This cover closes the tail of an air gripper's 16 mm cylinder. All distances run inward from its outer face.
- It goes in through a 16.2 mm entry. A 30° ramp, from 16.8 mm wide at 0.1 to 16.0 mm at 0.8, can stop it going further.
- A DIN 472 ring, 16 × 1, holds it from outside.
- A 14 × 1 O-ring seals it in the bore.
- The piston must stop at 3.8. Its rear face has a 6.4 mm hole in the middle, and it lands with 106 N, or harder when the gripper closes empty.
- A 1 mm air inlet opens in the bore wall between 2.6 and 3.6, and must work with the piston at rest here.
- Pressure is 0.7 MPa. 20,000 a year.

Being round throughout, the cover is turned from 6061-T6 bar, faced on the other side and anodised.

A 16.16 mm rim, 0.55 mm thick, passes the entry and catches on the ramp, so the cover is held between ramp and ring without a screw. Pressure pushes it onto the ring with 0.7 × 201 = 141 N.

Behind the rim the body is 15.94 mm. Its seal groove starts at 0.9, just past the ramp, and is 14.4 mm in diameter, which squeezes the 1 mm cord by 20 %.

A cover of full width up to 3.8 would shut the air inlet. I stop the wide part at 2.8 and carry on with a 10 mm boss, on which the piston lands. That leaves 0.8 mm of the inlet open, and air spreads round the boss. The landing area is 40 mm², so 106 N gives 2.6 MPa.

The part in build123d (millimetres):

```python
"""Rear cover."""

from math import radians, tan
from build123d import *

DRILL_POINT = 140
EDGE = 0.2  # chamfers at the inner ends of the wide part and the boss
MOUTH = 0.1  # chamfer on the rim's outer edge
BORE_D = 16
SEAL_LEAD_ANGLE = 30
COVER_SEAT_D = BORE_D + 0.2  # passes the cover's rim, which stops on the ramp from the ring groove into the bore
COVER_FLANGE_D, COVER_FLANGE_L = COVER_SEAT_D - 0.04, 0.55
COVER_D, COVER_L = BORE_D - 0.06, 2.8
COVER_GROOVE_D, COVER_GROOVE_Z, COVER_GROOVE_W = 14.4, 0.9, 1.3
COVER_BOSS_D, COVER_H = 10, 3.8  # air enters round the boss, on which the piston stops
ON_BASE = (Align.CENTER, Align.CENTER, Align.MIN)


def point_length(d, angle=DRILL_POINT):
    """Length of a drill's cone."""
    return d / 2 / tan(radians(angle / 2))


def lead_length(large, small, angle=SEAL_LEAD_ANGLE):
    """Length of a lead-in cone between two diameters."""
    return point_length(large - small, 2 * angle)


def rims(part, d, *heights):
    """The round edges of diameter d about Z at these heights."""
    return [edge for edge in part.edges().filter_by(GeomType.CIRCLE)
            if abs(2 * edge.radius - d) < 1e-4 and any((edge.arc_center - Vector(0, 0, z)).length < 1e-4 for z in heights)]


def ring(outer, bore, length):
    with BuildPart() as piece:
        with BuildSketch():
            Circle(outer / 2)
            Circle(bore / 2, mode=Mode.SUBTRACT)
        extrude(amount=length)
    return piece.part


with BuildPart() as cover:
    Cylinder(COVER_FLANGE_D / 2, COVER_FLANGE_L, align=ON_BASE)
    with Locations((0, 0, COVER_FLANGE_L)):
        Cone(COVER_FLANGE_D / 2, COVER_D / 2, lead_length(COVER_FLANGE_D, COVER_D), align=ON_BASE)
    Cylinder(COVER_D / 2, COVER_L, align=ON_BASE)
    Cylinder(COVER_BOSS_D / 2, COVER_H, align=ON_BASE)
    chamfer(rims(cover, COVER_D, COVER_L) + rims(cover, COVER_BOSS_D, COVER_H), EDGE)
    chamfer(rims(cover, COVER_FLANGE_D, 0), MOUTH)
    with Locations((0, 0, COVER_GROOVE_Z)):
        add(ring(BORE_D, COVER_GROOVE_D, COVER_GROOVE_W), mode=Mode.SUBTRACT)

result = cover.part
```
